A gripper's finger consists of a flat paddle and the arm that carries it out from a sliding jaw. Design the arm.

- Datum: the gripper's axis (x = 0, outward) and the head's front face (z = 0, forward).
- Jaw: 10.5 mm wide, x = 7.5 to 23.5, top at z = 2. M2.5 threads at x = 14.5 and 20; a locating hole 2.5 mm wide and 1.2 mm deep at x = 11.
- Paddle: stands along z with its outer face at x = 42.5. Its root is 20 mm wide and 4 mm thick from z = 1, and 1.8 mm thicker on the inner side up to z = 8.5. M3 screws at z = 5.5, y = ±5.5.
- The gripped box starts at z = 12. The head's face must not be touched.
- Load: up to 100 N outward on the paddle at z = 39.
- Long soaks at 200 °C, down to -60 °C. Light. 400 a year.

The arm takes bending from a load well in front of it, at a temperature where aluminium loses strength. 6061-T6 keeps about 100 MPa after long soaks, and it is light. The arm is milled from three sides and anodised.

It fills z = 1 to 10, which leaves 1 mm to the head and 2 mm to the box. Its waist is 13.8 mm wide: 100 × 33.5 / (13.8 × 9² / 6) = 18 MPa, so the material beside it can go.

- A groove 10.56 mm wide straddles the jaw and stops the arm from turning. A peg left standing in it drops into the jaw's hole and sets the reach.
- Both M2.5 heads lie in one slot, 2.7 mm deep, below the front face.
- At the outer end a channel 20.1 mm wide takes the paddle's root. Only the deeper pocket floor bears; the rest is relieved by 0.2 mm, so the paddle seats on one face.

The model, in build123d:

```python
"""Finger arm."""

from build123d import *

FIT = 0.03  # play of the arm on the jaw; it widens the groove and comes off the peg
FILM = 0.015  # dry lubricant on the jaws; the faces that are clamped stay bare
JAW_FIT = FIT + 2 * FILM
ROUND = 1  # the edges of the front face are rounded over
PITCH = {2: 0.4, 2.5: 0.45, 3: 0.5, 4: 0.7}
CLEAR = {2: 2.4, 2.5: 2.9, 3: 3.4}
SINK = {2.5: 5, 3: 6}  # counterbores for ISO 4762 heads, with room for aluminium to grow against steel
JAW_OUT = 23.5
JAW_W = 10.5
JAW_T = 2
JAW_HOLES = (14.5, 20)
PEG_AT = 11
PEG_D = 2.5
ARM_BACK, ARM_FRONT, ARM_HALF, ARM_R = 1, 10, 11.5, 2
HUB_IN, HUB_CORNER, WAIST_AT, WAIST_HALF = 8, 4.5, 27.5, 6
HUB_SINK = 2.7
PADDLE_IN = 38.5
PADDLE_T = 4
PADDLE_OUT = PADDLE_IN + PADDLE_T
ROOT_HALF = 10
ROOT_FIT = 0.1  # play of the paddle's root in its arm, before anodising
PADDLE_SCREW_Y = 5.5
PADDLE_SCREW_Z = 5.5
PADDLE_THREAD = 5.4
PAD_H = 1.8
PAD_END = 8.5
POCKET_END, POCKET_R, CHANNEL_RELIEF = PAD_END + 0.6, 2.05, 0.2
DOWN = (Align.CENTER, Align.CENTER, Align.MAX)


def on_side(points, way):
    return [Plane(point, x_dir=(0, 0, 1), z_dir=way) for point in points]


def bore(d, depth, lead=0.0):
    Cylinder(d / 2, depth, align=DOWN, mode=Mode.SUBTRACT)
    if lead:
        Cone(d / 2, d / 2 + lead, lead, align=DOWN, mode=Mode.SUBTRACT)


def core_depth(d, depth):
    return depth + 2 * PITCH[d]


def tapped(d, depth):
    bore(d, depth)
    bore(d - PITCH[d], core_depth(d, depth))


def bar_outline(start, end, width, radius):
    """A rounded bar along x."""
    with BuildSketch() as outline:
        with Locations(((start + end) / 2, 0)):
            if 2 * radius < width:
                RectangleRounded(end - start, width, radius)
            else:
                SlotOverall(end - start, width)
    return outline.sketch


def arm_outline():
    flare = ARM_HALF - WAIST_HALF
    half = [(HUB_IN, ARM_HALF - HUB_CORNER), (HUB_IN + HUB_CORNER, ARM_HALF), (WAIST_AT - flare, ARM_HALF), (WAIST_AT, WAIST_HALF), (WAIST_AT + flare, ARM_HALF), (PADDLE_OUT, ARM_HALF)]
    with BuildSketch() as outline:
        Polygon(*[(x, -y) for x, y in half], *half[::-1], align=None)
        fillet([v for v in outline.vertices() if v.X < PADDLE_OUT], ARM_R + 0.2)
    return outline.sketch


def hub_slot_outline():
    return bar_outline(JAW_HOLES[0] - SINK[2.5] / 2, JAW_HOLES[1] + SINK[2.5] / 2, SINK[2.5], SINK[2.5] / 2)


def hub_groove_outline():
    """Straddles the jaw; the peg stays standing in it."""
    return bar_outline(HUB_IN - 6, JAW_OUT + 1.5, JAW_W + JAW_FIT, 1.6)


def root_pocket_outline():
    """Seen from the arm's end, with x along the gripper; it is open to the rear."""
    return bar_outline(ARM_BACK - 5, POCKET_END, 2 * ROOT_HALF + ROOT_FIT, POCKET_R)


with BuildPart() as arm:
    with BuildSketch(Plane.XY.offset(ARM_BACK)):
        add(arm_outline())
    extrude(amount=ARM_FRONT - ARM_BACK)
    fillet(arm.edges().group_by(Axis.Z)[-1], ROUND)
    with BuildSketch(Plane.XY.offset(ARM_BACK)):
        add(hub_groove_outline())
        with Locations((PEG_AT, 0)):
            Circle((PEG_D - JAW_FIT) / 2, mode=Mode.SUBTRACT)
    extrude(amount=JAW_T - ARM_BACK, mode=Mode.SUBTRACT)
    with BuildSketch(Plane.XY.offset(ARM_FRONT)):
        add(hub_slot_outline())
    extrude(amount=-HUB_SINK, mode=Mode.SUBTRACT)
    with Locations(*[(x, 0, ARM_FRONT) for x in JAW_HOLES]):
        bore(CLEAR[2.5], ARM_FRONT - JAW_T)
    with Locations((PADDLE_OUT, 0, 0)):
        Box(PADDLE_T + CHANNEL_RELIEF, 2 * ROOT_HALF + ROOT_FIT, ARM_FRONT, align=(Align.MAX, Align.CENTER, Align.MIN), mode=Mode.SUBTRACT)
    with BuildSketch(*on_side([(PADDLE_IN, 0, 0)], (1, 0, 0))):
        add(root_pocket_outline())
    extrude(amount=-PAD_H, mode=Mode.SUBTRACT)
    with Locations(*on_side([(PADDLE_IN - PAD_H, y, PADDLE_SCREW_Z) for y in (PADDLE_SCREW_Y, -PADDLE_SCREW_Y)], (1, 0, 0))):
        tapped(3, PADDLE_THREAD)

result = arm.part
```
